The gripper's rubber pads need a stiff core, moulded in, by which they're screwed to the fingertip. 2,400 a year; the parts gripped may be wet.

Datum: y along the finger toward the wrist, x = 0 on its centreline, z = 0 at the core's front. The fingertip is a flat blade 14 mm wide with a 7 mm round end centred at y −31, and it lies against the core's back. Two M2.5 x 10 countersunk screws come through the 7.5 mm blade at y −19 and −31, with heads 0.1 mm below its surface.

The rubber is 25 mm wide, runs from y −6.5 to a 12.5 mm round end about the lower screw, and its gripping face is 2.5 mm in front of the core. Rubber should close round all edges. Grip force is 120 N, and a cradled part can drag 98 N along one pad.

A flat plate is enough, so it is cut by laser from 304 sheet, which does not rust under wet rubber, and then drilled and tapped in a jig.

Thickness comes from the screws. They reach 10 + 0.1 − 7.5 = 2.6 mm past the blade, so a 3 mm plate uses about five full turns of thread and keeps the tips 0.4 mm short of the rubber in front. The threads are open at the front, and rubber would fill them as the pad is moulded. In the mould, a screw from the back must therefore plug each one, flush with the front, and is taken out afterwards.

The outline is 19 mm wide and ends in a 9.5 mm radius about the lower screw. That leaves 3 mm of rubber at the sides and round the tip, and the same at the top edge, y −9.5. The plate stands out 2.5 mm beyond the blade on each side, which backs the pad nearly to its edge.

The front is about 550 mm², so a 98 N drag puts 0.18 MPa on the bond, which is light for rubber on primed steel. The two upper corners are rounded to 2 mm.

The model, in CadQuery:

```python
"""Pad insert."""

import cadquery as cq

BLADE_Y = (-19, -31)
INSERT_T, INSERT_W, INSERT_TOP = 3, 19, -9.5
INSERT_TAP_D = 2.5

result = (
    cq.Workplane("XY")
    .moveTo(-INSERT_W / 2, BLADE_Y[1])
    .lineTo(-INSERT_W / 2, INSERT_TOP)
    .lineTo(INSERT_W / 2, INSERT_TOP)
    .lineTo(INSERT_W / 2, BLADE_Y[1])
    .threePointArc((0, BLADE_Y[1] - INSERT_W / 2), (-INSERT_W / 2, BLADE_Y[1]))
    .close()
    .extrude(INSERT_T)
    .edges("|Z and >Y")
    .fillet(2)
    .faces(">Z")
    .workplane(origin=(0, 0, INSERT_T))
    .pushPoints([(0, y) for y in BLADE_Y])
    .hole(INSERT_TAP_D)
)
```
